Job: hold a robot's front axle in the side of its hull and keep water out. Sixty a year.

Take the hull's outer face as datum, outward positive. The wall is 10 mm thick, with a 54 mm bore and four M4 threads right through it on a 66 mm circle. The steel-raced axle has a 30 mm journal from -10 to 24, held by a circlip at -10 and a shoulder at 24. It runs in two sealed 30 × 47 × 9 ball bearings, one against each of those stops. From 24 to 34 it has a 35 mm seal race for a 35 × 47 × 7 lip seal, and at 34 a 76 mm flange begins, which turns.

The axle brings 600 N upward at 42 mm and 550 N of track pull rearward at 26 mm. Mud and hose water reach the outside; the hull's inside must stay dry.

The bearings' places are given, so their centres stand 25 mm apart. The outer one then carries about 600 × 48 / 25 = 1150 N from the wheel and 690 from the track, or 1.3 kN together, which is modest for its size.

Everything is round, so I turn it from 6061 bar. A 10 mm spigot fills the wall's bore and holds the inner bearing. A 76 mm flange, 5 thick, takes the four screws. Outside it a 54 mm tube runs to 32 mm, which leaves 2 mm to the turning flange and 2.5 mm between the tube and the screw heads.

A 42 mm bore between the seats gives each bearing a shoulder. The outer seat runs on to the end and takes the lip seal too. An O-ring in a groove round the spigot seals the wall's bore, with 2.35 mm of metal left under the groove. It does nothing for the four screws, whose threads run through into the hull, so they go in with a thread lock that also seals.

CAD program (FreeCAD, mm):

```python
"""Front carrier."""

import math
import FreeCAD as App
import Part
from FreeCAD import Vector

FIT = 0.04  # off a spigot or a running shaft
PRESS = 0.01  # off each bearing's seat, M7
LEAD_IN = 0.5
CLEARANCE = {2.5: 2.9, 3: 3.4, 4: 4.5, 5: 5.5, 6: 6.6, 8: 8.4}  # ISO 273
O_RINGS = {1.5: (1.15, 2.1), 2: (1.55, 2.7)}  # cord: depth and width of its room, for a squeeze of 23%
BEARINGS = {  # bore, outside, width
    "6004": (20, 42, 12), "6202": (15, 35, 11), "6805": (25, 37, 7), "6906": (30, 47, 9),
    "7002": (15, 32, 9), "30203": (17, 40, 13.25), "RB6013": (60, 90, 13),
}
Z = Vector(0, 0, 1)


def polar(radius, angle):
    return radius * math.cos(math.radians(angle)), radius * math.sin(math.radians(angle))


def circle(pcd, count, z, start=0):
    """The points of a bolt circle."""
    return [Vector(*polar(pcd / 2, start + 360 * k / count), z) for k in range(count)]


def clear(shape, points, out, thread, depth):
    return shape.cut([Part.makeCylinder(CLEARANCE[thread] / 2, depth, point, -out) for point in points])


def turned(start, outside, inside, edge=LEAD_IN):
    """Revolves steps of (diameter, z at which it ends) about z, and chamfers the outer corners."""
    def stairs(steps):
        ends = [start, *[z for _, z in steps]]
        return [Vector(d / 2, 0, z) for k, (d, _) in enumerate(steps) for z in ends[k:k + 2]]
    loop = stairs(outside) + stairs(inside)[::-1]
    profile = []
    for before, corner, after in zip(loop[-1:] + loop, loop, loop[1:] + loop[:1]):
        back, on = before - corner, after - corner
        if back.cross(on).y > 0 and min(back.Length, on.Length) > 1.9 * edge:
            profile += [corner + back * (edge / back.Length), corner + on * (edge / on.Length)]
        else:
            profile.append(corner)
    face = Part.Face(Part.makePolygon(profile + profile[:1]))
    return face.revolve(Vector(0, 0, 0), Z, 360)


def groove(shape, d, root, z0, z1):
    base = Vector(0, 0, z0)
    ring = Part.makeCylinder(d / 2 + 1, z1 - z0, base).cut(Part.makeCylinder(root / 2, z1 - z0, base))
    return shape.cut(ring)


def ring_groove(shape, bore, z, cord=1.5):
    """The groove of an O-ring that seals in that bore"""
    depth, width = O_RINGS[cord]
    return groove(shape, bore, bore - 2 * depth, z - width / 2, z + width / 2)


def housed(size):
    """The bore that takes a bearing."""
    return BEARINGS[size][1] - PRESS


WALL = 10
CARRIER_D, CARRIER_PCD, CARRIER_FLANGE, CARRIER_END = 54, 66, 5, 32
AXLE_SHOULDER = 24  # outer face of the outer bearing
FLANGE_D = 76


def carrier(bearing, flange_d, flange_t):
    _, d, width = BEARINGS[bearing]
    return turned(-WALL, [(CARRIER_D - FIT, 0), (flange_d, flange_t), (d + 7, CARRIER_END)],
                  [(housed(bearing), width - WALL), (d - 5, AXLE_SHOULDER - width), (housed(bearing), CARRIER_END)])


piece = carrier("6906", FLANGE_D, CARRIER_FLANGE)
piece = ring_groove(piece, CARRIER_D, -WALL / 2)
piece = clear(piece, circle(CARRIER_PCD, 4, CARRIER_FLANGE, 45), Z, 4, CARRIER_FLANGE)

result = piece
Part.show(result)
```
